This is the outer side of a desk's drawer pedestal, one at the left and one at the right, 200 a year. It closes a case 186 high between square stiles of 18 mm, which stand 396 apart at front and rear and are dowelled to it (8 × 30 dowels, 12 of it in the stile) at 66 and 140 above the underside.

Heights are from the underside. A pedestal floor has a tongue 12 thick and 7.5 long at 16 to 28, along nearly the whole depth. Rails at front and rear have tenons of the same section at 163 to 175, and between them, at the same height, a 20 wide strip must stand out 12 to keep the drawer from tipping. The outside faces are flush with the stiles.

The desk gets dragged: a leg under the floor can push its tongue up or down with 950 N. Humidity changes with the seasons.

Floor, rails and strip are glued to this panel along its depth, and stiles across its ends. Solid wood would shrink against one or the other, so it is mahogany-faced plywood, 18 thick like the stiles, sawn to 396 × 186.

Two grooves do all the inside joinery. The lower takes the floor's tongue. The upper takes both rails and the strip, since all three lie at one height. Each is 12.2 wide, which gives 0.2 for glue, and 8 deep, which leaves 10 of panel and lets the strip stand out 12. Below the floor's groove there is still 16 mm of panel to take the push from the leg.

The grooves run right through, because the stiles hide their ends. Both edges are bored alike, 8.1 wide and 18.5 deep, in mid-thickness. The panel is therefore the same front to rear, and one part serves left and right with one router program and one drilling jig.

The part in FreeCAD (millimetres):

```python
"""End. Alike at front and rear, so it serves on either side. Its grooves take the floor, the top rails and a kicker."""

import FreeCAD as App
import Part
from FreeCAD import Vector

HEIGHT = 844
TOP_T = 18
CASE_Z = 640
CASE_Y = 216
CASE_H = HEIGHT - TOP_T - CASE_Z
PLY = 18
STILE_D = 18
PANEL_Y = CASE_Y - STILE_D
SILL = 28
LINTEL = 163
GLUE = 0.2
GROOVE = 8
TENON_T = 12
FLOOR_Z = SILL - TENON_T / 2
KICKER_Z = LINTEL + TENON_T / 2
DOWEL_D, DOWEL_L, DOWEL_IN = 8, 30, 12  # DOWEL_IN: its length in the face of a board
DOWEL_HOLE = DOWEL_D + 0.1
LONG_HOLE = DOWEL_L - DOWEL_IN + 0.5
DOWEL_ZS = (66, 140)

t = PLY
h = CASE_H

edge_sockets = [
    Part.makeCylinder(DOWEL_HOLE / 2, LONG_HOLE, Vector(side * PANEL_Y, z, -t / 2), Vector(-side, 0, 0))
    for side in (-1, 1)
    for z in DOWEL_ZS
]

groove_w = TENON_T + GLUE
grooves = [
    Part.makeBox(2 * PANEL_Y, groove_w, GROOVE, Vector(-PANEL_Y, z - groove_w / 2, -GROOVE))
    for z in (FLOOR_Z, KICKER_Z)
]

end = Part.makeBox(2 * PANEL_Y, h, t, Vector(-PANEL_Y, 0, -t))
end = end.cut(grooves + edge_sockets)

result = end
Part.show(result)
```
